A guided air cylinder presses a thin aluminium sheet down on a row of cartons, and the sheet needs stiffening. It is 3 mm thick and lies flat from 76 mm on one side of the cylinder's axis to 653 mm on the other, where it turns up 22 degrees into a 145 mm lip. Two stiffeners lie on top of it, 110 mm to each side of the axis, and the cylinder's 17 mm thick yoke is screwed down on them. Each gets two M8 x 30 screws from above, 22 mm to either side of the axis along the sheet.

The cylinder pushes with 550 N. If only the outermost carton stands high, all of that bears on the far edge of the flat, at the bend. The assembly is welded, hangs on a robot and touches clean board, so keep it light and unpainted. 800 a year.

With the whole force at the far edge, each rib takes 275 N on a lever of 631 mm from its outer screw: 174 N m. The rib is solid 6061-T6 bar, 20 mm wide and 30 mm high, stood on edge. It welds to the sheet and can be anodised with it.

The weakest place is that outer screw hole. The M8 hole leaves 12 mm of width over the upper two thirds, and the stress there is about 85 MPa. Along the weld, where heat softens the alloy to roughly 110 MPa yield, it is about 67 MPa. A hollow tube would be lighter but has no depth for the threads. Solid bar takes the M8 screws directly, 13 mm deep in an 18 mm thread.

The rib is 690 mm long and stops 20 mm short of the sheet's flat at both ends, which leaves room for the end welds and keeps them off the bend. It is sawn, then drilled and tapped in a jig.

The model, in CadQuery:

```python
"""Press rib. z runs along the bar from its end near the cylinder, whose axis passes 110 mm beside it at z = 56.5; the tapped top faces +y."""

import math
import cadquery as cq

SIDES = (-1, 1)
beam_x = 342
beam_w = 50
cylinder_sq = 75
press_pad_t = 12
press_from = 340
press_to = 1070

press_x = beam_x + beam_w / 2 + press_pad_t + cylinder_sq / 2
w, h, length = 20, 30, press_to - press_from - 40

d, depth, pitch = 8, 18, 1.25
r = d / 2
core, drilled = r - pitch / 2, depth + 2 * pitch
point = math.tan(math.radians(20))

tap = (
    cq.Workplane("XY")
    .polyline([(0, 0.5), (r, 0.5), (r, -depth), (core, -depth), (core, -drilled), (0, -drilled - point * core)])
    .close()
    .revolve(360, (0, 0, 0), (0, 1, 0))
)

press_rib = cq.Workplane("XY").rect(w, h).extrude(length)
for s in SIDES:
    press_rib = press_rib.cut(tap.translate((0, h / 2, press_x + s * 22 - press_from - 20)))

result = press_rib
```
